A wall-mounted steel box has a cover held by one M5 screw at each end, and this part gives that screw its thread on the base. It is fixed to the flat, vertical, 1 mm steel end wall. The screw's axis is vertical and 11 mm out from the wall, and the thread starts 9 mm below the wall's top edge. The cover's rim hangs 5 mm out from the wall and ends 2.5 mm above that level; the screw's tip ends 5.8 mm below it. The screw pulls down a like lug on the cover, whose underside is 10 mm above the thread. If someone lifts the box, at most 3.5 kg, by its cover, one screw may take all 35 N. The screw also earths the cover. The box hangs in dry workshops, and 40,000 of these are needed a year.

An angle does the job: one leg lies flat on the wall for spot welding, the other carries the thread. I stamp it from 2 mm DC01, which welds well to the steel wall, and paint it after welding with the thread masked so that it still earths the cover.

Two millimetres of sheet hold only 2.5 turns of M5. A collar drawn down from the sheet doubles the thread to 4 mm, and the screw's tip passes right through it.

The lug is 19 mm wide. With 35 N at 10 mm from the middle of the upright leg, the bending stress is 35 × 10 / (19 × 2² / 6) = 28 MPa. Tightening is worse: at a yield of about 200 MPa the lug starts to bend at 200 × 12.7 / 10 = 250 N, which an M5 screw gives at only 0.25 N·m, and a normal 2 N·m gives about 2,000 N. So the lug alone would bend under a screw that is more than nipped up. A steel tube 10 mm long, 5.5 mm in bore and 8 mm outside, welded on top of the lug round the screw, therefore takes the clamping force between the two lugs. Its section is 26.5 mm², so 2,000 N presses it with only about 75 MPa, and it stands 11 − 4 − 5 = 2 mm clear of the cover's rim. It is welded on before the thread is tapped, so that no spatter stays in the thread. The upright leg is 12 mm high, which leaves room for the welds. The nose is rounded at 5.5 mm about the screw, so no sharp corner sticks out of the box.

CAD program (CadQuery, mm):

```python
"""Base lug, drawn upside down: the origin is on the screw's axis, in the lug's top face.

+Z points down the wall and +Y towards it.
"""

from math import cos, radians
import cadquery as cq

COLLAR_H = {(3, 1.2): 1.1, (4, 1.2): 1.3, (4, 2): 1.7, (5, 2): 2}  # drawn and tapped collars, by thread and sheet
COVER_L = 190
LUG_T, LUG_BEND, LUG_W, LUG_H, LUG_NOSE, LUG_CHAMFER = 2, 1.5, 19, 12, 5.5, 2.5
LUG_Y = 106
LUG_TAPER = 3
LUG_COLLAR = COLLAR_H[5, LUG_T]  # lengthens the thread under the base lug
TUBE_D, TUBE_BORE, TUBE_L = 8, 5.5, 10  # steel tube round the screw, up to the cover's lug

LUG_REACH = LUG_Y - COVER_L / 2
LUG_TIP = [(0, -LUG_NOSE / cos(radians(45))), (LUG_W / 2, LUG_W / 2 - LUG_NOSE / cos(radians(45)))]
hole = 5
collar = LUG_COLLAR

# Sheet bent with inside radius LUG_BEND
bend = LUG_BEND + LUG_T
folded = (
    cq.Workplane("YZ")
    .moveTo(-LUG_NOSE - 2, 0)
    .lineTo(LUG_REACH - bend, 0)
    .tangentArcPoint((LUG_REACH, bend), relative=False)
    .lineTo(LUG_REACH, LUG_H)
    .lineTo(LUG_REACH - LUG_T, LUG_H)
    .lineTo(LUG_REACH - LUG_T, bend)
    .tangentArcPoint((LUG_REACH - bend, LUG_T), relative=False)
    .lineTo(-LUG_NOSE - 2, LUG_T)
    .close()
    .extrude(LUG_W / 2, both=True)
)

# Outline seen from above, with a rounded nose
right = LUG_TIP + [(LUG_W / 2, LUG_REACH)]
outline = (
    cq.Workplane("XY")
    .polyline(right + [(-x, y) for x, y in reversed(right) if x])
    .close()
    .extrude(LUG_H)
    .edges("|Z").edges("<<Y[1]").fillet(LUG_TAPER)
    .edges("|Z").edges("<Y").fillet(LUG_NOSE)
)

angle = folded.intersect(outline).edges("|Y and >Z").chamfer(LUG_CHAMFER)
angle = angle.union(cq.Workplane("XY").circle((hole + LUG_T) / 2).extrude(LUG_T + collar))
angle = angle.cut(cq.Workplane("XY").circle(hole / 2).extrude(LUG_T + collar))

# Tube welded on the top face, which takes the clamping force
angle = angle.union(cq.Workplane("XY").circle(TUBE_D / 2).circle(TUBE_BORE / 2).extrude(-TUBE_L))

result = angle
```
